- Seals the joint between a syringe's threaded stud and the valve port into which it screws, finger-tight.
- Port, in hard plastic, measured from its flat floor: plain bore of 5.5 mm for 1.4 mm, then a 1/4-28 thread with the same 5.5 mm core. A 1.6 mm passage opens in the floor's middle.
- Stud: flat steel nose, 5 mm across, with a plastic-lined 1.6 mm passage. It stands about 1 mm from the floor, and nothing but this seal stops it there.
- It must stay in the port when the syringe is changed.
- Liquid up to 6.8 bar: water, buffers, dilute acids and alkalis, 15 to 35 °C.
- Needed: 1,000 a year.

Finger force has to close this joint, so the seal must yield to the nose and also stand the liquids. PTFE does both. The washer is drilled and parted from rod in one turning operation.

It is 1 mm thick, which fills the gap under the stud; finger-tight, the nose sinks about 0.15 mm into it. That leaves 0.4 mm of the port's plain bore above it, so the washer lies wholly below the thread.

The outside is 5.6 mm for a 5.5 mm bore. This grip of 0.1 mm holds it in place when the stud is unscrewed, and the soft PTFE still pushes in through the thread's core. A small chamfer on one edge leads it in.

The hole is 1.6 mm, the same as both passages, so there is no pocket at the joint where old reagent could stay.

The model, in build123d:

```python
"""Port washer. z runs into the port: the stud's nose bears on z = 0, and the chamfered end goes in first, to the floor."""

from math import dist
from build123d import *

UNF = 6.35
THREADS = {2.5: (0.45, 2.05), 3: (0.5, 2.5), UNF: (25.4 / 28, 5.5), 14: (1, 13)}
EDGE_BREAK = 0.2
PASSAGE_D = 1.6
PORT_WASHER_D, PORT_WASHER_T = THREADS[UNF][1] + 0.1, 1  # tight in the port, so it stays when the syringe is changed


def broken(points):
    """An outline's corners; a corner (r, z, c) is chamfered by c."""
    out = []
    for before, corner, after in zip(points[-1:] + points, points, points[1:] + points[:1]):
        at = corner[:2]
        towards = (before[:2], after[:2]) if len(corner) > 2 else ()
        out += [tuple(a + (b - a) * corner[2] / dist(at, to) for a, b in zip(at, to)) for to in towards] or [at]
    return out


def half_section(points):
    """The sketch that a turned piece is revolved from."""
    with BuildSketch(Plane.XZ) as section:
        with BuildLine():
            Polyline(*broken(points), close=True)
        make_face()
    return section.sketch


PORT_WASHER = [(PASSAGE_D / 2, 0), (PORT_WASHER_D / 2, 0), (PORT_WASHER_D / 2, PORT_WASHER_T, EDGE_BREAK), (PASSAGE_D / 2, PORT_WASHER_T)]

with BuildPart() as washer:
    revolve(half_section(PORT_WASHER), Axis.Z)

result = washer.part
```
